To oil a robot's drive chains, feel their slack and reach their joining links, a mechanic opens a hole in the side of the steel tub, and this part closes it again. The hole is 140 x 120 mm with 10 mm corners. From its centre, M4 threads in the tub wall lie 70 mm above and below, at 0 and 80 mm to either side. A rubber gasket, 1.7 mm thick when pressed, lies between. The tyre's inner face runs 29 mm outside the wall and overlaps part of the area. Dirt and water are thrown at it; 40 a year.

A flat plate is enough here, and anything taller would only move towards the tyre. I cut it by laser from 2 mm 5052 and powder coat it. With the gasket and a low button head the whole stack is about 6 mm, which leaves some 23 mm to the tyre.

The plate laps the opening by 18 mm all round, so it measures 176 x 156 mm, with 10 mm corners. Its six holes are 4.5 mm, 8 mm in from the edge, and leave the gasket a continuous land inside them.

Along the top and bottom the screws are 80 mm apart. On the two upright edges there is no screw in the middle, so the sheet spans 140 mm there. Those edges are where I would look first for a leak. In exchange there are only six screws to undo.

The part in FreeCAD (millimetres):

```python
"""Chain door. Opens on the chains, to oil them, feel their slack and reach their joining links."""

import FreeCAD as App
import Part
from FreeCAD import Vector

CLEAR = {2.2: 2.6, 2.5: 2.9, 3: 3.4, 4: 4.5, 4.2: 4.8, 5: 5.5, 6: 6.6, 8: 9, 10: 11, 12: 13.5}
RUBBER_GAP = 1.7
SKIN = 2
CHAIN_WAY = (140, 120)
DOOR_RIM, DOOR_SCREW_OUT, DOOR_R = 18, 10, 10


def both(size):
    return -size, size


def drill(shape, spots, diameter, depth):
    """Holes from each spot down its -z."""
    return shape.cut([Part.makeCylinder(diameter / 2, depth, s - Vector(0, 0, depth)) for s in spots])


def door_holes(way, columns):
    """Round a service opening. Heights count from the tub's wall, under the gasket, so the drilling starts 1.7 above this plate, whose inner face is at z = 0."""
    x, y, face = way[0] / 2 + DOOR_SCREW_OUT, way[1] / 2 + DOOR_SCREW_OUT, RUBBER_GAP + SKIN
    return [Vector(x * (2 * k / (columns - 1) - 1), v, face) for k in range(columns) for v in both(y)]


def door_blank(way, thickness):
    length, width = (v + 2 * DOOR_RIM for v in way)
    blank = Part.makeBox(length, width, thickness, Vector(-length / 2, -width / 2, 0))
    corners = [e for e in blank.Edges if e.BoundBox.ZLength > thickness / 2]
    blank = blank.makeFillet(DOOR_R, corners)
    return drill(blank, door_holes(way, 3), CLEAR[4], RUBBER_GAP + SKIN)


result = door_blank(CHAIN_WAY, SKIN)
Part.show(result)
```
